- Partition in a skate's sheet-steel battery box. It carries a fan that cools the motor driver on its far side. 200 a year.
- Datum: the corner where the well's floor meets the inner face of the back wall. Sizes are forward, then up.
- The well ends at 190 forward. There a ledge begins, its top 46 up.
- Fan: 80 mm square, 25 thick, centre at 112 forward and 63 up, four M4 screws on a 71.5 square.
- A rubber cable entry sits in the back wall, and its flange crosses the partition's plane. Its flange is 58 high, centred 62 up, and it needs 12 mm of free depth to be seated.
- The battery's minus cable, 8 mm thick, crosses at 197 forward, 75 up. The plus line's fuse stands on the ledge across the partition's plane: its foot reaches from 198 to 234 forward, and its case is 24 wide and 36 high.
- The back wall ends 104 up, and the hinged lid's underside is 121 up.
- The front wall is 255 forward. From 225 forward the lid slopes down, to 95 up at that wall.
- The battery's flat end stands 9 mm from the partition, on the side away from the driver, and covers the whole air opening.
- The box breathes through a grille of about 460 mm² in each end wall.
- The tray's bends have a 2 mm inner radius.

The fan weighs less than 100 g, so stiffness is no problem. A flat 2 mm DC01 sheet, laser-cut and welded into the tray, is enough.

Its outline follows the well: 190 mm along the floor, and up to the ledge at the front. Above the ledge it stops at 160 forward, 8 mm beyond the fan, so the minus cable and the fuse pass in front of it without holes or grommets. Beside them about 5800 mm² stays open, more than the fan's own opening of 4540 and far more than the grilles. So most of the air returns through that gap, and the fan mainly stirs the box's own air over the driver. The battery's end throttles it too, to 76π × 9 = 2150 mm². I accept this only if the driver stays cool enough at full power, which is still to be measured before the series is made.

The top is 116 up, 5 mm under the lid. A 12 mm bevel at the back corner keeps clear of the lid's rear edge. The lower corners are cut off by 4 mm, to stand clear of the tray's bends.

The air opening is 76 mm, to match the fan's duct, with four 4.5 mm screw holes round it. A notch in the back edge, 15 deep and 62 high, makes room for the cable entry.

The model, in FreeCAD:

```python
"""Bulkhead, drawn flat: x is the skate's y, and y is the height.

The brief's datum lies at x = -250, y = 22. Forward is -x, up is +y, and z runs toward the driver.
"""

import FreeCAD as App
import Part
from FreeCAD import Vector

SHEET = 2
MOTOR_Z = 84
WAY_SIZE = (26, 54)
BOX_BACK = -248
STEP_Y, LEDGE_Z = -442, 66
WELL_Z, BACK_TOP = 20, 126
FLOOR_Z, LEDGE_TOP = WELL_Z + SHEET, LEDGE_Z + SHEET
BULKHEAD_TOP = 138
FAN = 80
FAN_HOLES = 71.5
FAN_AT = (-362, 85)
ENTRY_NOTCH = (15, WAY_SIZE[1] + 8)  # in the bulkhead, for the cable entry and its way in
BOTH = (1, -1)


def grid(size, centre=(0, 0)):
    return [(centre[0] + i * size[0] / 2, centre[1] + j * size[1] / 2) for i in BOTH for j in BOTH]


FAN_SCREWS = grid((FAN_HOLES, FAN_HOLES), FAN_AT)

front, back, notch = STEP_Y + SHEET, BOX_BACK - SHEET, FAN_AT[0] - FAN / 2 - 8
chamfer = 4
outline = [
    (front + chamfer, FLOOR_Z),
    (back - chamfer, FLOOR_Z),
    (back, FLOOR_Z + chamfer),
    (back, BACK_TOP),
    (back - 12, BULKHEAD_TOP),
    (notch, BULKHEAD_TOP),
    (notch, LEDGE_TOP),
    (front, LEDGE_TOP),
    (front, FLOOR_Z + chamfer),
]
points = [Vector(x, y, 0) for x, y in outline]
bulkhead = Part.Face(Part.makePolygon(points + points[:1])).extrude(Vector(0, 0, SHEET))

cuts = [
    Part.makeBox(2 * ENTRY_NOTCH[0], ENTRY_NOTCH[1], SHEET, Vector(back - ENTRY_NOTCH[0], MOTOR_Z - ENTRY_NOTCH[1] / 2, 0)),
    Part.makeCylinder(FAN / 2 - 2, SHEET, Vector(*FAN_AT, 0)),
]
cuts += [Part.makeCylinder(2.25, SHEET, Vector(x, y, 0)) for x, y in FAN_SCREWS]

result = bulkhead.cut(cuts)
Part.show(result)
```
